Please design the base that carries a small rocking latch on top of a drone's hub. Take the point on the hub plate under the latch's pivot as datum, x outward.

- The pivot is a 4 mm pin, level and across, 8 mm above the plate. The latch on it is 8 mm wide.
- The latch's tail ends 15 mm inboard, level with the pivot when shut. It must turn about 15 degrees before it meets your part.
- A spring, 4 mm outside, stands at x -9. Its foot belongs 1.5 mm above the plate.
- An 8 mm wide lug rises through the plate from x 6 to 18.
- Under the 2 mm plate is a solid bracket with M3 threads at x 3, y ±16, and holes for 3 mm dowels at x 10, y ±15.5.
- A battery stop stands 17.5 mm inboard.

The latch pulls outward with up to 160 N. Its position decides the latch's play, so it must return exactly after removal. Quantity: 120 a year.

The tail's travel sets the foot's height: a top face 4 mm below the pivot gives asin(4/15) = 15.5 degrees. So the foot is 4 mm thick, with a 2.5 mm deep pocket for the spring.

The pull acts 8 mm above the plate and tries to tip the seat outward. I run two toes past the lug, 14 mm apart, out to x 14. The screws then have 11 mm of lever and share 160 x 8 / 11 = 116 N. Ending the foot at x 5.5, behind the lug, would leave 2.5 mm and 512 N.

Dowels pressed into the toes fix the position, so the screws only clamp. Two ears, 3.9 mm thick and 8.2 mm apart, hold the pin, with a 0.5 mm lead-in for the latch. It is milled from 6061, because ears, dowel holes and pocket must keep their places to each other.

The model, in CadQuery:

```python
"""Latch seat. Origin on the upper plate, under the latch's pivot."""

import cadquery as cq

M3_CLEAR = 3.4
PIN_PRESS, PIN_PLAY, LEAD_IN = 0.02, 0.03, 0.5  # reamed seats of the pins, and the chamfer of their mouths and of the forks
PLATE_T, PLATE_GAP = 2, 40
HIGH = PLATE_GAP / 2
DECK = HIGH + PLATE_T
HINGE_PIN = 4
BRACKET_SCREWS = [(125, -16), (125, 16)]
LUG_W = 8
LATCH_X = 122
LATCH_Z = 30
SEAT_DOWELS = [(132, -15.5), (132, 15.5)]
DOWEL_D = 3
SEAT_T, SEAT_EAR, SEAT_EAR_L, SEAT_CHAMFER, SEAT_PLAY = 4, 3.9, 8, 1.5, 0.1
SEAT_W = LUG_W + 2 * (SEAT_PLAY + SEAT_EAR)
SEAT_FOOT = [(-17, 6), (-5, 9), (-1.5, 20), (14, 20), (14, 7), (5.5, 7)]  # half of its outline; two toes beside the lug keep it from tipping
SPRING_X = 113
SPRING_SEAT = 5
SPRING_POCKET = 2.5

pivot = LATCH_Z - DECK
ear_y = (SEAT_W - SEAT_EAR) / 2

seat = (
    cq.Workplane("XY")
    .polyline([(x, -y) for x, y in SEAT_FOOT] + SEAT_FOOT[::-1])
    .close()
    .extrude(SEAT_T)
    .edges("|Z")
    .fillet(3.2)
)
seat = seat.pushPoints([(x - LATCH_X, y) for x, y in BRACKET_SCREWS]).circle(M3_CLEAR / 2).cutThruAll()
seat = seat.pushPoints([(x - LATCH_X, y) for x, y in SEAT_DOWELS]).circle((DOWEL_D - PIN_PRESS) / 2).cutThruAll()

ears = (
    cq.Workplane("XY")
    .pushPoints([(0, -ear_y), (0, ear_y)])
    .box(SEAT_EAR_L, SEAT_EAR, pivot + SEAT_EAR_L / 2, centered=(True, True, False))
)
seat = seat.union(ears)
seat = seat.edges(">Z and |Y").chamfer(SEAT_CHAMFER)
seat = seat.edges(">Z and |X").filter(lambda e: abs(e.Center().y) < LUG_W / 2 + 1).chamfer(LEAD_IN)

hinge = cq.Plane(origin=(0, SEAT_W / 2, pivot), xDir=(1, 0, 0), normal=(0, 1, 0))
seat = (
    seat.copyWorkplane(cq.Workplane(hinge))
    .pushPoints([(0, 0)])
    .cskHole(HINGE_PIN + PIN_PLAY, HINGE_PIN + 2 * LEAD_IN, 90)
)

spring = (
    cq.Workplane("XY", origin=(SPRING_X - LATCH_X, 0, SEAT_T - SPRING_POCKET))
    .circle(SPRING_SEAT / 2)
    .extrude(SEAT_T)
)
result = seat.cut(spring)
```
